A bench shaker's tray rides on three upright cranks. Their lower bearings and the motor sit in this part. Datum: orbit centre, on the underside, in mm. 3,000 a year.

- Crank axes: (0,22) and (±85,−55), agreeing with bored seats above; assembly can't adjust them.
- Per crank, two 608 bearings and a 6 mm spacer, z 3 to 23, outer rings tight.
- Crank loads: up to 1.5 N m about the upper bearing, 48 N sideways, 70 N thrust.
- Motor bracket at z 26, M4 screws at (±37,−85); a 45 mm motor hangs there to z 2 and slides ±3 mm along y.
- M4 floor screws: (±88,62), (±88,−148), (±58,−78), (0,−20).
- M4 earth terminals, z 12: (88,−104), (88,−128), (−78,52).
- A counterweight sweeps 75 mm round (0,22), z 15 to 27; mains wires at (100,49) must not reach it.
- At least 1.5 kg, to steady the machine. Buffer may drip on it.

Three crank centres must come out right with no setting, so all three wells sit in one grey iron sand casting and are bored in one set-up. Iron also brings the weight: the 8 mm plate covers about 280 cm², and 280 × 0.8 × 7.2 = 1,600 g. Dripping buffer would rust it, so the casting is painted; the bearing bores, threads and earth pads are masked and stay bare. Rust under an earth terminal would spoil its contact, so each pad is coated with acid-free grease once its screw is tight.

Each well is bored 21.99 mm for a press fit. A 3 mm lip carries the lower outer ring, and a groove above the upper one takes a circlip. The bearings' middles are 13 mm apart, so the upper one sees 1,500 / 13 + 48 = 163 N, in a wall of about 6 mm.

The plate is cut away round the motor, which hangs lower than the plate's top. Two posts carry its bracket. Three 12 mm pads are faced for the earth terminals. A wall 30 mm high, about 3.5 mm outside the counterweight's sweep, keeps the mains wires off it. The sides have 2° of draft to leave the sand.

CAD program (build123d, mm):

```python
"""Drive base."""

from build123d import *

CRANKS = [(0, 22), (-85, -55), (85, -55)]  # driven, with the speed disc, idle
BEARING_W = 7
SHOULDER_D = 19
SEAT_D = 21.99
LEAD_IN = 0.5
FRAME_T, FRAME_R, WELL_D, WELL_H, WELL_LIP, CAST_DRAFT = 8, 9, 36, 26, 3, 2
SPACER_H = 6
FRAME_SIDE = [(22, 48), (100, 80), (100, 52), (48, 14), (58, -18), (107, -36), (107, -72), (100, -160), (76, -160), (72, -96), (26, -96), (26, -57)]
FEET = [(s * 88, y) for y in (62, -148) for s in (-1, 1)]
DRIVE_SCREWS = [(-58, -78), (58, -78), (0, -20)]
EARTHS, PAD_D, PAD_H = [(88, -104), (-78, 52), (88, -128)], 12, 12  # bare pads on the drive base, for the earth of inlet, strap and supply
GUARD_R, GUARD_WAY, GUARD_L, GUARD_T, GUARD_H = 81.5, 22, 24, 6.5, 38  # a wall between the counterweight and the inlet's wires
BORE_GROOVE_D = 23
BORE_GROOVE_W = 1.1
JOURNAL_L = 2 * BEARING_W + SPACER_H
BELT_CENTRES = 107
MOTOR_AT = (0, CRANKS[0][1] - BELT_CENTRES)
POST_X = 37
POST_D = 15
POST_TAP = 11
M4_CORE = 3.3
UP, DOWN = (Align.CENTER, Align.CENTER, Align.MIN), (Align.CENTER, Align.CENTER, Align.MAX)
POSTS = [(-POST_X, MOTOR_AT[1]), (POST_X, MOTOR_AT[1])]


def symmetric(side, radius):
    """A rounded outline from the corners of its right side."""
    with BuildSketch() as outline:
        Polygon(*side[::-1], *[(-x, y) for x, y in side], align=None)
        fillet(outline.vertices(), radius)
    return outline.sketch


def drive_base_casting(stock=0):
    """The drive base before its holes; stock lies on its underside and on the tops."""
    with BuildPart() as casting:
        with BuildSketch(Plane.XY.offset(-stock)):
            add(symmetric(FRAME_SIDE, FRAME_R))
        extrude(amount=FRAME_T + stock, taper=CAST_DRAFT)
        with BuildSketch(Plane.XY.offset(FRAME_T)):
            with Locations(*CRANKS):
                Circle(WELL_D / 2)
            with Locations(*POSTS):
                Circle(POST_D / 2)
        extrude(amount=WELL_H - FRAME_T + stock, taper=CAST_DRAFT)
        with BuildSketch(Plane.XY.offset(FRAME_T)):
            with Locations(*EARTHS):
                Circle(PAD_D / 2)
        extrude(amount=PAD_H - FRAME_T + stock, taper=CAST_DRAFT)
        with BuildSketch(Plane.XY.offset(FRAME_T)):
            with Locations(CRANKS[0]), PolarLocations(GUARD_R, 1, GUARD_WAY):
                SlotOverall(GUARD_L, GUARD_T, rotation=90)
        extrude(amount=GUARD_H - FRAME_T, taper=CAST_DRAFT)
        fillet([e for f in casting.faces().filter_by(Plane.XY).sort_by(Axis.Z)[1:2] for w in f.inner_wires() for e in w.edges()], 3)
    return casting.part


with BuildPart() as frame:
    add(drive_base_casting())
    with Locations((0, 0, WELL_H)):
        with Locations(*CRANKS):
            CounterBoreHole(SHOULDER_D / 2, SEAT_D / 2, WELL_H - WELL_LIP)
            Cone(SEAT_D / 2, SEAT_D / 2 + LEAD_IN, LEAD_IN, align=DOWN, mode=Mode.SUBTRACT)
        with Locations(*POSTS):
            Hole(2, POST_TAP)
            Hole(M4_CORE / 2, POST_TAP + 3)
    with Locations((0, 0, WELL_LIP + JOURNAL_L)), Locations(*CRANKS):
        Cylinder(BORE_GROOVE_D / 2, BORE_GROOVE_W, align=UP, mode=Mode.SUBTRACT)
    with Locations((0, 0, PAD_H)), Locations(*FEET, *DRIVE_SCREWS, *EARTHS):
        Hole(2, PAD_H)

result = frame.part
```
